- The lowest piece of a robot arm: it stands on a work table and carries the base head, in which the first joint's drive hangs.
- Datum: table surface and the base's centre.
- Table: six M10 countersunk screws on a 220 mm circle, the first at 30°.
- Base head: rests 119 mm up, 184 mm across; six M6 threads, 15 mm deep, at 79 mm radius and ±22, ±65 and ±108°; two 4 mm dowels at 84 mm radius and ±114°.
- The drive's motor, 94 mm across, hangs down to 105 mm above the table, its axis 16 mm off centre toward 180°. A circuit board and cables follow below it.
- A connector with an M16 x 1.5 thread and a flat 22 mm collar sits in the side at -4°, 62 mm up; an earth lead ends on an M4 screw inside.
- Load: 650 N m, tilting or twisting.
- 120 a year, in coolant mist.

Grey iron, sand-cast with a core and turned all over: a thick ring on a thin drum is easily poured, and the weight sits low.

The drum is 184 mm outside with a 7.5 mm wall. The connector's flat collar seals on a spot face, 24 mm across and 0.8 mm deep: on the bare round it would gape 0.7 mm at its sides and let coolant mist in. The spot face leaves 6.7 mm of wall, which gives the connector four and a half turns of thread. A 250 x 10 mm flange carries the M10 screws; tilting pulls the worst one with 4 x 650 / (6 x 0.22) = 2.0 kN.

At the top an inner ledge, 27 mm deep, takes the base head's screws from below, so none shows outside. Its bore is 130 mm: the motor's far side lies 47 + 16 = 63 mm from the centre, which leaves 2 mm. Six M6 screws of class 12.9 grip with about 6 x 16 x 79 x 0.15 = 1,140 N m, so the dowels only locate. The earth thread is in the ledge's underside, in reach while the base is off the table.

CAD program (CadQuery, mm):

```python
"""Base."""

import math
import cadquery as cq

PITCH = {2: 0.4, 2.5: 0.45, 3: 0.5, 4: 0.7, 5: 0.8, 6: 1, 8: 1.25, 10: 1.5, 12: 1.75, 16: 2}
CLEAR = {2.5: 2.9, 3: 3.4, 4: 4.5, 5: 5.5, 6: 6.6, 8: 9, 10: 11}
PINNED, DOWEL_LENGTHS = 0.02, {3: 8, 4: 8, 6: 10}  # a dowel: interference in one piece, and play in the other
DOWEL_PROUD = 3  # how far a dowel stands out of the face it is pressed into
BASE_D, BASE_FLANGE, BASE_PCD, BASE_SEAM = 184, (250, 10), 220, 119
BASE_WALL = 7.5
BASE_LEDGE = (130, 27)
BASE_SCREW_R, BASE_SCREW_ANGLES = 79, (22, 65, 108, -22, -65, -108)
SOCKET_AT = (-4, 62)
SOCKET_FLAT = (24, 0.8)  # the spot face on which the connector's collar seals: diameter and depth
BASE_EARTH = (-74, 0, BASE_SEAM - BASE_LEDGE[1])  # the arm's earth screw, under the ledge
BASE_DOWELS = (84, 114)


def polar(r, angle, z=0):
    return (r * math.cos(math.radians(angle)), r * math.sin(math.radians(angle)), z)


def broken(corners):
    """A closed outline in which each corner (r, z, size) is chamfered."""
    outline = []
    for before, here, after in zip(corners[-1:] + corners, corners, corners[1:] + corners[:1]):
        for other in (before, after) if len(here) > 2 else ():
            share = here[2] / math.dist(here[:2], other[:2])
            outline.append((here[0] + (other[0] - here[0]) * share, here[1] + (other[1] - here[1]) * share))
        outline += [here] if len(here) == 2 else []
    return outline


def base_outline():
    r, (flange, t), top, (bore, ledge) = BASE_D / 2, BASE_FLANGE, BASE_SEAM, BASE_LEDGE
    return [
        (r - BASE_WALL + 1, 0, 1),
        (flange / 2, 0, 1),
        (flange / 2, t, 1),
        (r, t),
        (r, top, 0.5),
        (bore / 2, top, 1),
        (bore / 2, top - ledge, 1),
        (r - BASE_WALL, top - ledge),
        (r - BASE_WALL, t + 4),
    ]


flange_top = cq.Workplane("XY", origin=(0, 0, BASE_FLANGE[1]))
seam = cq.Workplane("XY", origin=(0, 0, BASE_SEAM))

base = (
    cq.Workplane("XZ")
    .polyline(broken(base_outline()))
    .close()
    .revolve(360, (0, 0, 0), (0, 1, 0))
    # countersinks for ISO 10642 M10
    .copyWorkplane(flange_top)
    .polarArray(BASE_PCD / 2, 30, 360, 6)
    .cskHole(CLEAR[10], 22.4, 90)
    .copyWorkplane(seam)
    .pushPoints([polar(BASE_SCREW_R, angle) for angle in BASE_SCREW_ANGLES])
    .hole(CLEAR[6], BASE_LEDGE[1])
    # grey iron bears less interference
    .copyWorkplane(seam)
    .pushPoints([polar(BASE_DOWELS[0], angle) for angle in (-BASE_DOWELS[1], BASE_DOWELS[1])])
    .hole(4 - PINNED / 2, DOWEL_LENGTHS[4] - DOWEL_PROUD + 0.5)
)

# the connector's socket: spot face and fine thread
socket = cq.Plane(origin=polar(BASE_D / 2, *SOCKET_AT), normal=polar(-1, SOCKET_AT[0]))
base = base.cut(cq.Workplane(socket).circle(SOCKET_FLAT[0] / 2).extrude(SOCKET_FLAT[1], both=True))
base = base.cut(cq.Workplane(socket).circle(16 / 2).extrude(BASE_WALL + 1, both=True))

# a blind thread has its core hole three pitches deeper
earth = cq.Workplane("XY", origin=BASE_EARTH)
base = base.cut(earth.circle(4 / 2).extrude(8.5))
base = base.cut(earth.circle((4 - PITCH[4]) / 2).extrude(8.5 + 3 * PITCH[4]))

result = base
```
